The foot of a boat's removable mast stands on this piece, inside the hull between two upright frames.

1. The datum is the mast's axis, at the height of the piece's underside.
2. The frames are 12 mm plywood, with 126 mm clear between them fore and aft. Each has two mortises, 60.2 mm wide and 12.2 mm high, centred 60 mm to either side, with their lower edges at about the datum's height. Router reliefs of 3.3 mm radius in their corners leave 2.9 mm of each end and 50.9 mm of each long edge flat.
3. Two 8 mm stringers run fore and aft under the piece, 108 mm to either side, with their tops at the datum's height.
4. The mast is a tube of 45 mm outside and 39 mm inside. It rests on the piece.
5. A socket round the tube is held by four M6 screws on an 86 mm circle, at 45 degrees to the centre line. Their nuts go in from below and have 8 mm barrels.
6. The foot pushes sideways with up to 1.7 kN.
7. Air must pass through. The bilge is damp.
8. Make 40 a year.

Side load decides this part: 1.7 kN has to pass from four screws into two frames. I rout it from 12 mm marine plywood, which fits the mortises and glues well to frames of the same material. It is varnished, except where it is glued.

Four tabs, each 60 mm wide and 12 mm long, fill the mortises and end flush with the frames' far faces. The router can't cut sharp inside corners, so each tab's root has a small round relief and the shoulders seat fully. The reliefs cost bearing, though: 7.3 mm of a tab's side stays flat, against 2.9 mm of the mortise's end. Pushed sideways, the dry tabs bear on 4 x 7.3 x 2.9 = 85 mm2, or 20 MPa, which is close to crushing plywood's edge. So the glue has to carry the push. On the tabs' upper and lower faces it has 8 x 50.9 x 12 = 4900 mm2 and is sheared at 0.35 MPa, where plywood's plies stand about 1 MPa. These faces must be coated all over before the frames are closed on them.

The board is 276 mm wide, so it also rests on both stringers. The centre hole is 36 mm, smaller than the tube's 39 mm bore, which puts the tube's wall fully on wood. Two 30 mm holes let air through.

The part in CadQuery (millimetres):

```python
"""Step plate."""

import math

import cadquery as cq

PLY = 12
DOG_BONE = 3.3
FRAME_X = {"bow": 514, "fore": 906, "aft": 1044, "stern": 1956}
STRINGER_Y = 108
TAB = 60
AIR_HOLE_Y = 80
CORE_D = 45
CORE_WALL = 3
SOCKET_PCD = 86

bore = CORE_D - 2 * CORE_WALL - 3

clear = FRAME_X["aft"] - FRAME_X["fore"] - PLY

# a dog-bone in each inside corner, where the router's cutter can't reach
reach = (DOG_BONE - 0.1) / math.sqrt(2)
spots = [
    (side * (clear / 2 + reach), tab_y + end * (TAB / 2 + reach))
    for side in (-1, 1)
    for tab_y in (-TAB, TAB)
    for end in (-1, 1)
]

result = (
    cq.Workplane("XY")
    .rect(clear, 2 * STRINGER_Y + 60)
    .extrude(PLY)
    .pushPoints([(0, -TAB), (0, TAB)])
    .rect(clear + 2 * PLY, TAB)
    .extrude(PLY)
    .pushPoints(spots)
    .circle(DOG_BONE)
    .cutBlind(PLY)
    .pushPoints([(0, 0)])
    .circle(bore / 2)
    .cutBlind(PLY)
    .polarArray(SOCKET_PCD / 2, 45, 360, 4)
    .circle(4)
    .cutBlind(PLY)
    .pushPoints([(0, -AIR_HOLE_Y), (0, AIR_HOLE_Y)])
    .circle(15)
    .cutBlind(PLY)
)
```
